On a draw die, each feed rail stands on a post 22 mm square with R2 corners, which a setter lifts out, turns a quarter and puts back at another height; this part is the socket that holds the post upright and keeps its direction. It is carried by the 6 mm thick end of a steel bracket, 70 mm tall, whose edge stops 15 mm short of the post's axis. At the bracket's mid-height an M8 weld nut, 14 mm across flats with a 10.3 mm pilot, takes a hand-tightened clamp screw at right angles to the bracket, and 30 mm above mid-height the parked rail's two side tabs, 30 mm wide, 4 mm thick and 22 mm apart, come to rest. A 5 kg blank may press on the rail 174 mm from the post; 40 sockets a year, in drawing oil.

Square tube does the keying by itself: the post enters only in quarter turns and can't swing. Tube of 30 x 30 x 3.5 mm is 23 mm wide inside, so the post drops in with 1 mm to spare. The clamp screw takes up that play along its own axis, by pressing the post on the far wall. Across the screw the play stays: at work the rail points that way, and its end can sink by 1 x 174 / 60 = 2.9 mm. The inner corners, R1.5, stay clear of the post's R2.

The length of 60 mm puts the upper rim where the rail's tabs come to rest, 30 mm above the clamp. The bracket stands 5 mm past the tube above and below. The weld runs up both sides of the bracket's end and stops short of the upper rim: one of the tabs comes to rest there, right against the bracket's edge, and a bead would hold it up. A blank at the rail's end tips the post with 49 N x 174 mm = 8,500 N·mm, which the sleeve's two ends hold with about 8,500 / 60 = 142 N each.

A 10.5 mm hole at mid-length, through one wall only, centres the weld nut on a flat 20 mm wide. S235 welds readily to the bracket and nut. The tube is sawn and drilled, then blackened after welding.

The model, in CadQuery:

```python
"""Rail sleeve."""

import cadquery as cq

SLEEVE_W, SLEEVE_WALL, SLEEVE_R, SLEEVE_L = 30, 3.5, 5, 60  # square tube that keys the post
NUT_PILOT = 10.5

bore_w = SLEEVE_W - 2 * SLEEVE_WALL

sleeve = cq.Workplane("XY").box(SLEEVE_W, SLEEVE_W, SLEEVE_L).edges("|Z").fillet(SLEEVE_R)
inside = (
    cq.Workplane("XY")
    .box(bore_w, bore_w, SLEEVE_L)
    .edges("|Z")
    .fillet(SLEEVE_R - SLEEVE_WALL)
)
nut_bore = (
    cq.Workplane("YZ", origin=(SLEEVE_W / 2, 0, 0))
    .circle(NUT_PILOT / 2)
    .extrude(-SLEEVE_W / 2)
)

result = sleeve.cut(inside).cut(nut_bore)
```
